- Stiffens one corner of a hat-shaped aluminium bracket that carries a camera head, so that the picture does not tremble.
- Bracket: 5052 sheet, 3.04 mm thick, 120 mm long. Datum: the corner where the foot's top face would meet the leg's outer face.
- Foot: flat for 35 mm outward. Leg: flat up to 30.9 mm. The bend between them has a radius of 4 mm.
- A bolt stands in the foot 21 mm out, 22 mm along from this part.
- Load: a 50 N push at the lens, 166 mm up, makes 8.3 N m; across legs 154 mm apart that is 54 N up or down in a leg.
- It becomes a permanent part of the bracket, which is then coated.
- 480 a year.

Strength is not the question: 54 N × 21 mm on a foot 120 mm wide is only about 6 MPa. What moves the camera is the bend opening and closing, so a web across the corner is enough.

I cut a triangle from the same 3.04 mm 5052 sheet as the bracket. It welds well, and equal thickness heats evenly. It runs 35 mm along the foot, to its edge, and 29 mm up the leg, which ends 1.9 mm short of the upper bend.

The inner corner is clipped by 4.5 mm. Without that, the 4 mm bend would hold the gusset off both faces. The two tips end in blunt edges of 1.5 mm, since a sharp point would burn away under the torch. Tumbling removes the laser's burr before welding.

The model, in build123d:

```python
"""Gusset."""

from build123d import *

BRACKET_W = 154
BRACKET_FEET = 224
BRACKET_T = 3.04
BRACKET_R = 4
GUSSET_H = 29


def rounded(corners, plane=Plane.XY):
    """An outline through corners (x, y) or (x, y, radius)."""
    with BuildSketch(plane) as outline:
        Polygon(*(c[:2] for c in corners), align=None)
        for x, y, r in (c for c in corners if len(c) > 2):
            fillet(outline.vertices().sort_by_distance((x, y, 0))[0], r)
    face = outline.sketch.face()
    return face if face.normal_at().dot(plane.z_dir) > 0 else -face


foot, clip = (BRACKET_FEET - BRACKET_W) / 2, BRACKET_R + 0.5
with BuildPart() as gusset:
    extrude(rounded([(clip, 0), (foot, 0), (foot, 1.5), (1.5, GUSSET_H), (0, GUSSET_H), (0, clip)]), BRACKET_T)

result = gusset.part
```
